Air has to get from a robot's dust bin to its blower through a space 24 mm deep. Design the duct; 200,000 are needed a year.

Datum: blower axis, with x = 0 on the bin's side wall and x toward the blower; y rearward, z up.

- The filter's outlet in the bin's wall is a window from y = -25.4 to 19.4 and z = 18.1 to 27.7.
- The bin lifts out upward. A foam seal, 4 mm thick uncompressed, goes between bin and duct and should be squeezed by 25 to 40 %.
- The blower's face is at x = 24. Its inlet snout, 23.4 mm outside and 20.8 mm inside, stands out to x = 16.
- A deck lies above, at z = 31.5.

The blower draws up to 30 kPa with the inlet blocked. While the bin is out a child can reach into the duct, and no finger may get to the impeller (IEC 60335-1).

Window and inlet lie at different heights, so the duct is a shallow L-shaped pan that covers both, with a socket for the snout at its back. It is an ABS moulding, open toward the bin and drawn straight off the core.

The rim stands at x = 2.4, which squeezes the 4 mm foam by up to 40 %. Its wall is 2.5 mm thick and gives the foam a face to sit on.

The pan is 8 mm deep inside. Where the air turns down to the inlet it is 31 mm wide, so it offers about 250 mm². The inlet has about the same left once the finger guard is in: three bars, 1.6 mm wide, with gaps of 4 mm.

At 30 kPa the 2 mm back wall, spanning 31 mm, sees about 4 MPa.

The socket is 23.6 mm across and 11.6 mm deep, so it takes the whole 8 mm of snout.

The model, in CadQuery:

```python
"""Intake duct. With the bin out, its grille keeps fingers from the impeller.

Drawn in the robot's coordinates: the brief's datum lies at x = 46, y = 19, z = 51.5, and the axes point the same way."""

import math
import cadquery as cq

PIN_DRAFT = 0.7
WALL = 2.5
THIN = 2.0
RIB = 1.6
CORNER_R = WALL / 2
LEAD_IN = 0.3
BLOWER_Y = 18.5
BLOWER_Z = 51.5
BLOWER_X0 = 70
DUCT_X = 48.4
DUCT = (-10, 42, 36, 82.3)
DUCT_STEP = (6, 62)
INLET_R, GRILLE_BARS, GRILLE_PITCH = 10.4, 3, 5.6  # the blower's inlet and the finger guard across it


def cored(d, x, y, mouth, end):
    """A drafted hole along X with a lead-in at its mouth; it measures d at half its depth."""
    off = abs(end - mouth) / 2 * math.tan(math.radians(PIN_DRAFT))
    points = [
        (mouth, 0),
        (mouth, d / 2 + off + LEAD_IN),
        (mouth + math.copysign(LEAD_IN, end - mouth), d / 2 + off),
        (end, d / 2 - off),
        (end, 0),
    ]
    return cq.Workplane("XY", origin=(0, x, y)).polyline(points).close().revolve(360, (0, 0, 0), (1, 0, 0))


def duct_corners(by):
    """Corners (y, z, radius) of the duct's rim, which takes in the filter's outlet and the blower's inlet."""
    (y0, y1, z0, z1), (y, z), r = DUCT, DUCT_STEP, 6 - by
    return [
        (y + by, z0 + by, r),
        (y1 - by, z0 + by, r),
        (y1 - by, z1 - by, r),
        (y0 + by, z1 - by, r),
        (y0 + by, z + by, r),
        (y + by, z + by, 2 + by),
    ]


def duct_plan(by=0.0):
    corners = duct_corners(by)
    points = [corner[:2] for corner in corners]
    sketch = cq.Sketch().polygon(points + points[:1])
    for y, z, r in corners:
        sketch = sketch.reset().vertices(cq.selectors.NearestToPointSelector((y, z, 0))).fillet(r)
    return sketch.reset()


back, axis = DUCT_X + 8, (BLOWER_Y + 0.5, BLOWER_Z)
rim = cq.Workplane("YZ", origin=(DUCT_X, 0, 0))
inlet = cq.Workplane("YZ", origin=(DUCT_X, *axis))

duct = rim.placeSketch(duct_plan()).extrude(back + THIN - DUCT_X, taper=1)
spigot = inlet.circle(14).extrude(BLOWER_X0 - DUCT_X, taper=1)
cavity = (
    rim.placeSketch(duct_plan(WALL))
    .extrude(back - DUCT_X, taper=1)
    .faces(">X")
    .edges()
    .fillet(CORNER_R)
)

bars = (
    inlet.rarray(GRILLE_PITCH, 1, GRILLE_BARS, 1)
    .rect(RIB, 3 * INLET_R)
    .extrude(back + THIN - DUCT_X)
)
gaps = inlet.circle(INLET_R).extrude(back + THIN - DUCT_X).cut(bars)

result = (
    duct.union(spigot)
    .cut(cavity)
    .cut(gaps)
    .cut(cored(23.6, *axis, BLOWER_X0, back + THIN))
)
```
